We need the piece that meets kerbs first on an 8 kg robotic mower. Take 200 N rearward, low on the nose, anywhere across it. Datum: ground under the middle of the axle, x forward.

It fills a notch in the shell's nose, 256 wide at z 36 and 184 wide at z 97; the shell's front is at x 404. Behind is the chassis wall, at about x 356 in the middle. Three chassis lugs face down at z 127, at (367, 0) and (364.5, ±48), for 3.9 tapping screws from below. They won't stand leverage.

Two strong round noses, 15 across, stand at (339, ±94) from z 55 to 58 and may take the push. The caster sweeps a 60 radius about (330, 0) below z 70. A small cover screws up against the skirt at (376, 67.5), z 112. Outdoors, 60,000 a year.

The blow lands about 70 below the screws, so 200 N would put 14 N m on three small lugs. The skirt therefore has a buttress behind each end of its wall, ending 0.7 ahead of a round nose. A bump near either end closes that gap and the nose there takes the push; the screws then only carry the skirt.

A bump in the middle has to cross the 188 between the noses, and 200 N bends what spans them with 200 x 188 / 4 = 9.4 N m. One wall, about 2.5 thick and 45 high, would see 200 MPa, and PP-GF30 breaks near 80; what it couldn't carry would go up through the shelf to the screws. The skirt therefore has a second upright wall, about 3 thick, over the fronts of the three ribs. Each rib ties it to the first wall, and so does a web ahead of each buttress. With their middles 9 apart, the walls carry 9400 / 9 = 1040 N along each, which is 9 MPa in the thinner one. Between ribs 48 apart, each also bends with 50 x 24 = 1200 N mm, another 26 MPa. That makes about 35 MPa. The pockets between the walls open downward.

Each buttress is a hollow channel, 12 wide at the top, with sides 1.9 to 2.8 thick and an end 3 to 4 thick, so it is stiff without a thick lump that would sink. The first wall is 2 thick at its foot and 3 at its top, and set back inside a frame that fits the notch with 0.4 to spare. Three hollow upright ribs join it to the second wall, which is 2.6 thick at its foot and 3.5 at its top. A 3 mm shelf at z 112 joins the first wall to the screw wells and carries the cover's screw boss.

PP-GF30 is stiff and doesn't mind wet grass. Wells, ribs, pockets and buttresses all run upright, so the mould needs no slide.

CAD program (build123d, mm):

```python
"""Front skirt."""

import math
from build123d import *

WALL = 3
DRAFT = math.tan(math.radians(1))
RIB_DRAFT = math.tan(math.radians(0.6))
PILOT = 3.1
CLEAR = 4.4
BOSS = 8
COVE, ROOT = WALL / 2, WALL / 4                         # radii where the walls of a moulding meet, and at the roots of its ribs and bosses
SIDES = RIGHT, LEFT = (-1, 1)
GATE_LAND = 4
NOSE_NOTCH = [(-128, 36), (128, 36), (92, 97, 14), (-92, 97, 14)]
FLOOR_Z = 112
RIM_Y = 119.5
RIM = [(358, 0, 300), (355, 70, 60), (343, RIM_Y, 20), (-41, RIM_Y, 8), (-41, 98, 8), (-29.5, 86, 7)]
NOSE_SCREWS = [(364.5, -48), (367, 0), (364.5, 48)]
WELL_D = 15
WELL_TOP = 127
SHUT_OFF = math.tan(math.radians(3.5))                  # the lean of an edge along which a mould's halves shut on each other
PANEL_Z = 48
NOSE = [(407, 0, 300), (397.5, 82, 110), (371.5, 128), (300, 128)]
SKIRT_PROUD, SKIRT_BACK, SKIRT_RIBS, SHELF_Y = 4.5, 10.5, [(394.6, -48), (398.4, 0), (394.6, 48)], 82
SKIRT_END, SKIRT_REAR = 101, 372.6                      # where the skirt's wall ends, and the back of its frame
SKIRT_GATE = (380, -24, WELL_TOP)                       # a post on the shelf that takes the gate
BUTTRESS_Y, BUTTRESS_GAP = (85, 97), 0.3                # behind each end of the skirt's wall, and its gap to the round nose, taken at the buttress's top: draft widens it to 0.7 at the nose's height
MODULE_SCREWS = [(295, 67.5), (376, 67.5)]
PIVOT_SCREW = (339, 94)
PIVOT_NOSE_D = 15
FORWARD = Plane.YZ          # outlines in (y, z); heights run toward +x


def mirrored(half):
    """The whole outline from its left half."""
    return [*half, *((x, -y, *r) for x, y, *r in reversed(half) if y)]


def on_side(corners, side):
    return [(x, side * y, *r) for x, y, *r in corners]


def oblong(x0, x1, y0, y1, r=0):
    return [(x0, y0, r), (x1, y0, r), (x1, y1, r), (x0, y1, r)]


def around(x, y, length, width, r=0):
    return oblong(x - length / 2, x + length / 2, y - width / 2, y + width / 2, r)


def corners_of(outline, grow, z):
    """Each corner (x, y, radius) of an outline that has grown: where its arc starts and ends, its centre and its sweep."""
    points = [Vector(c[0], c[1], z) for c in outline]
    hand = math.copysign(1, sum(a.X * b.Y - a.Y * b.X for a, b in zip(points, points[1:] + points[:1])))
    for k, point in enumerate(points):
        a, b = (point - points[k - 1]).normalized(), (points[(k + 1) % len(points)] - point).normalized()
        out_a, out_b = Vector(a.Y, -a.X) * hand, Vector(b.Y, -b.X) * hand
        corner = point + (out_a + out_b) * (grow / (1 + out_a.dot(out_b)))
        turn = math.atan2(a.cross(b).Z, a.dot(b))
        r = max(outline[k][2] + grow * hand * math.copysign(1, turn), 0.3) if outline[k][2:] and outline[k][2] else 0
        reach = r * math.tan(abs(turn) / 2)
        yield corner - a * reach, corner + b * reach, corner - a * reach + Vector(-a.Y, a.X) * math.copysign(r, turn), math.degrees(turn) if r else 0


def edges_of(corners):
    for (start, end, centre, sweep), following in zip(corners, corners[1:] + corners[:1]):
        if sweep:
            yield Edge.make_three_point_arc(start, centre + (start - centre).rotate(Axis.Z, sweep / 2), end)
        if (following[0] - end).length > 1e-5:
            yield Edge.make_line(end, following[0])


def face(outline, grow=0, z=0):
    return Face(Wire(edges_of(list(corners_of(outline, grow, z)))))


def pad(outline, z0, z1, grow0=0, grow1=None, on=Plane.XY, edge=0):
    """An outline raised from z0 to z1 with draft: it has grown by grow0 at z0 and by grow1 at z1. edge rounds the end at z1."""
    if grow1 is None:
        solid = Solid.extrude(face(outline, grow0, z0), (0, 0, z1 - z0))
    else:
        low, high = list(corners_of(outline, grow0, z0)), list(corners_of(outline, grow1, z1))
        faces = [face(outline, grow0, z0), face(outline, grow1, z1)]
        for a, b, next_a, next_b in zip(low, high, low[1:] + low[:1], high[1:] + high[:1]):
            if a[3] and math.hypot(a[2].X - b[2].X, a[2].Y - b[2].Y) < 1e-6:
                faces.append(Face.revolve(Edge.make_line(a[a[3] < 0], b[a[3] < 0]), abs(a[3]), Axis(a[2], (0, 0, 1))))
            elif a[3]:
                faces.append(Face.make_surface_from_curves(next(edges_of([a])), next(edges_of([b]))))
            if (next_a[0] - a[1]).length > 1e-5:
                faces.append(Face(Wire.make_polygon([a[1], next_a[0], next_b[0], b[1]])))
        solid = Solid(Shell(faces))
    if edge:
        solid = solid.fillet(edge, solid.edges().filter_by_position(Axis.Z, z1 - 1e-4, z1 + 1e-4).filter_by(lambda e: e.bounding_box().size.Z < 1e-3)).solid()
    return solid if on is Plane.XY else solid.transform_shape(on.reverse_transform)


def box(x0, x1, y0, y1, z0, z1):
    return pad(oblong(x0, x1, y0, y1), z0, z1)


def turned(section, x=0, y=0, on=Plane.XY, grow=0):
    """A section (radius, height, corner) turned about the upright through x, y."""
    solid = Solid.revolve(face(section, grow).rotate(Axis.X, 90), 360, Axis.Z).translate((x, y, 0))
    return solid if on is Plane.XY else solid.transform_shape(on.reverse_transform)


def peg(x, y, z0, z1, d0, d1=None, on=Plane.XY):
    """A round post or hole from z0 to z1, d0 across at z0 and d1 at z1."""
    return turned([(0, z0), (d0 / 2, z0), ((d1 or d0) / 2, z1), (0, z1)], x, y, on)


def boss(x, y, tip, root, d=BOSS, on=Plane.XY):
    """A drafted boss, d across at its tip."""
    return peg(x, y, tip, root, d, d + 2 * RIB_DRAFT * abs(root - tip), on)


def bore(x, y, mouth, floor, d=PILOT, on=Plane.XY):
    """A cored hole that narrows from its mouth."""
    return peg(x, y, mouth, floor, d + RIB_DRAFT * min(abs(floor - mouth), 10), d + RIB_DRAFT * (min(abs(floor - mouth), 10) - 2 * abs(floor - mouth)), on)


def well(x, y, mouth, top, t=0, d=WELL_D):
    """The room in a screw well, grown by t; the screw's head bears under its top."""
    return peg(x, y, mouth, top - WALL + t, d + 2 * t, d + 2 * t - 2 * DRAFT * (top - mouth))


def remove(*solids):
    add(list(solids), mode=Mode.SUBTRACT)


def creases(solid, way, where=None):
    """The edges at which two faces meet sharply: on a ridge (way 1) or in a corner (way -1). where picks among them by their middle."""
    first = {}
    for side in solid.faces():
        for edge in side.edges():
            other, run = first.setdefault(edge, (side, edge))
            if other is not side and (where is None or where(run @ 0.5)):
                a, b = other.normal_at(run @ 0.5), side.normal_at(run @ 0.5)
                if a.get_angle(b) > 15 and way * a.cross(b).dot(run % 0.5) > 0:
                    yield run


def coved(solid, radius, where=None):
    """With its inside corners filled."""
    return solid.fillet(radius, list(creases(solid, -1, where))).solid()


def eased(solid, radius, where=None):
    """With its ridges rounded. On the room in a moulding, that fills the moulding's inside corners."""
    return solid.fillet(radius, list(creases(solid, 1, where))).solid()


def level(z):
    return lambda p: abs(p.Z - z) < 0.01


def footed(solid, z, radius=ROOT, way=1):
    """What stands on a flat face at z (way 1) or hangs from it (way -1), with a radius round its foot."""
    plate = box(-500, 500, -500, 500, z - way * 200, z)
    return coved(solid.fuse(plate).solid(), radius, level(z)).cut(plate).solid()


SKIRT_TOP = NOSE_NOTCH[2][1] - 0.4


def nose_prism(z0, z1, grow0, grow1=None):
    return pad(mirrored(NOSE), z0, z1, grow0, grow1)


def skirt_cores():
    return [pad(around(x, y, 4.8, 4.8, 1.2), PANEL_Z + 6.5, SKIRT_TOP + 1, -0.2, 0.6) for x, y in SKIRT_RIBS]


def skirt_hollow():
    return eased(nose_prism(PANEL_Z - 1, FLOOR_Z, -SKIRT_BACK - 2.5, -SKIRT_BACK - 3.2), COVE, level(FLOOR_Z))


def shelf_span():
    """The ends of the shelf lean, for the mould's shut-off."""
    return pad(oblong(300, 420, -SHELF_Y, SHELF_Y), 90, 120, 0, -30 * SHUT_OFF)


def chassis_room():
    return pad(mirrored(RIM), 90, 130, -2.1, -1.7)


def skirt_buttress(side):
    """A hollow rib that passes a bump on the skirt to the round nose behind it, and so spares the skirt's screws that leverage"""
    back, foot, (y0, y1) = PIVOT_SCREW[0] + PIVOT_NOSE_D / 2 + BUTTRESS_GAP, PANEL_Z + 4, BUTTRESS_Y
    lean = RIB_DRAFT * (SKIRT_TOP - foot)
    outside = pad(on_side(oblong(back, 400, y0, y1, 2), side), SKIRT_TOP, foot, 0, -lean)
    inside = pad(on_side(oblong(back + 4, 410, y0 + 2.8, y1 - 2.8, COVE), side), SKIRT_TOP, foot, 0, lean)
    return outside.cut(inside).intersect(nose_prism(foot, SKIRT_TOP, -SKIRT_BACK - 1.5))[0]


def skirt_front():
    """A second wall over the ribs' fronts, with a web ahead of each buttress: with the first wall it makes a beam that takes a bump in the middle to both round noses"""
    foot, top, half = PANEL_Z + 4, SKIRT_TOP - 3, BUTTRESS_Y[0]
    lean = RIB_DRAFT * (top - foot)
    outside = nose_prism(foot, top, -1.3, -1.3 + lean).intersect(pad(oblong(SKIRT_REAR, 420, -half - WALL, half + WALL), foot, top, -lean, 0))[0]
    inside = nose_prism(foot, top, -3.9, -3.9 - lean).intersect(pad(oblong(300, 420, -half, half), foot, top, 0, -lean))[0]
    return outside.cut(inside).solid()


arch, opening = pad(NOSE_NOTCH, 340, 420, -0.4, on=FORWARD), pad(NOSE_NOTCH, 340, 420, -4.4, on=FORWARD)
wall = nose_prism(NOSE_NOTCH[0][1], SKIRT_TOP, -SKIRT_BACK - 0.7, -SKIRT_BACK)
recess = eased(opening.cut(wall).solid(), COVE, lambda p: p.Z > PANEL_Z and p.X < 400)
shelf = nose_prism(SKIRT_TOP - 1, FLOOR_Z + WALL, -SKIRT_BACK, -SKIRT_BACK - 0.3)
posts = [*(well(x, y, FLOOR_Z, WELL_TOP, 2, 9.6) for x, y in NOSE_SCREWS), boss(*MODULE_SCREWS[1], FLOOR_Z + 11, FLOOR_Z + 1, BOSS - 0.6), boss(*SKIRT_GATE, FLOOR_Z + 1, GATE_LAND)]
with BuildPart() as skirt:
    add(nose_prism(PANEL_Z, SKIRT_TOP, SKIRT_PROUD, -1))      # the frame in the shell's notch, round a recessed wall
    remove(recess, opening.intersect(box(340, 420, -140, 140, 20, PANEL_Z + 4))[0], *(opening.intersect(box(340, 420, *sorted((s * SKIRT_END, s * 140)), 20, 90))[0] for s in SIDES))
    add([pad(around(x, y, 10, 9, 1.5), PANEL_Z + 4, SKIRT_TOP - 1, -0.3, 0.5) for x, y in SKIRT_RIBS])
    add(skirt_front())      # the hollow behind the first wall trims its webs
    add(arch, mode=Mode.INTERSECT)
    add([part.intersect(shelf_span())[0] for part in (shelf, footed(shelf, SKIRT_TOP, COVE))])
    remove(skirt_hollow())
    add([footed(p, FLOOR_Z + WALL) for p in posts] + [peg(x, y, WELL_TOP - WALL, WELL_TOP, 9) for x, y in NOSE_SCREWS])
    remove(chassis_room(), *skirt_cores(), box(300, SKIRT_REAR, -140, 140, 40, 90))
    remove(*(well(x, y, FLOOR_Z - 1, WELL_TOP, 0, 9.6) for x, y in NOSE_SCREWS), *(peg(x, y, 120, 130, CLEAR) for x, y in NOSE_SCREWS), bore(*MODULE_SCREWS[1], FLOOR_Z, FLOOR_Z + 11))
    add([skirt_buttress(s).intersect(arch)[0] for s in SIDES])

result = coved(skirt.part.solid(), ROOT, lambda p: BUTTRESS_Y[0] - 1 < abs(p.Y) < BUTTRESS_Y[1] and SKIRT_REAR < p.X < 380 and PANEL_Z + 15 < p.Z < SKIRT_TOP - 20)
```
